When a mover is slipped sideways onto its track, its magnets can snap down onto the motor. This part lands first and lets the mover slide.

- It sits on a steel plate of 24 x 56 mm that faces the motor 5.05 mm away.
- A row of magnets, 49 mm long and 4 mm high, is centred along the plate's 56 mm, leaving a free strip at each end. One part goes on each strip.
- A row of screw heads stands 0.5 mm proud of the motor, just outside one long edge of the plate. In curves the plate's ends swing out over them by almost 3 mm, so the part must keep clear of that end of its strip. While the mover is slipped on, the magnets cross these heads; the parts pass between them.
- In normal running it must not touch the motor. Roller play and assembly scatter use up a few tenths of a millimetre.
- On landing, two of them share up to about 120 N and slide over plastic and bare steel edges without scoring them.
- It must not disturb the magnetic field.
- Quantity: 4,000 a year.

Magnets 4 mm high leave 1.05 mm of air over the motor. I split that air: a skid 4.55 mm high clears the motor by 0.5 mm in running, and lands with 0.55 mm still under the magnets. Over the screw heads only 0.05 mm of that is left, so the height may come out up to 0.1 mm over, but not under.

It is nylon, PA6, which slides on plastic and steel without grease, does not score them, and is invisible to the field. At this number a small mould makes sense.

In plan it is 17 x 3 mm, 0.5 mm narrower than the free strip, with R1.2 corners. It is bonded flush with the plate's long edge away from the screw heads, and so ends 7 mm short of the edge beside them. The sides taper by 1 degree so that it leaves the mould. A 0.6 mm chamfer round the landing face rides over edges instead of catching on them. The land left is about 1.6 x 15.6 mm, so 120 N on two skids presses with 120 / 50 = 2.4 MPa, which is light for nylon. The flat base is for bonding; a strip 3.5 mm wide has no room for a screw.

The part in OpenSCAD (millimetres):

```openscad
// Skid.

$fn = 96;

MAGNET_T = 4;
AIR_GAP = 1.05;
SKID_L = 17;
SKID_W = 3;
SKID_GAP = 0.5;  // the gap in running; as the mover is slipped on, the skids land on the motor before the magnets can
SKID_H = MAGNET_T + AIR_GAP - SKID_GAP;
CORNER_R = 1.2;
TAPER = 1;  // degrees, on every side
CHAMFER = 0.6;  // measured along the top and along the sloping side


// One rounded corner, tapered and chamfered at the top.
module corner_post() {
    chamfer_z = SKID_H - CHAMFER * cos(TAPER);
    rotate_extrude()
        polygon([
            [0, 0],
            [CORNER_R, 0],
            [CORNER_R - chamfer_z * tan(TAPER), chamfer_z],
            [CORNER_R - SKID_H * tan(TAPER) - CHAMFER, SKID_H],
            [0, SKID_H]
        ]);
}


module skid() {
    hull()
        for (x = [-1, 1], y = [-1, 1])
            translate([x * (SKID_L / 2 - CORNER_R), y * (SKID_W / 2 - CORNER_R), 0])
                corner_post();
}


skid();
```
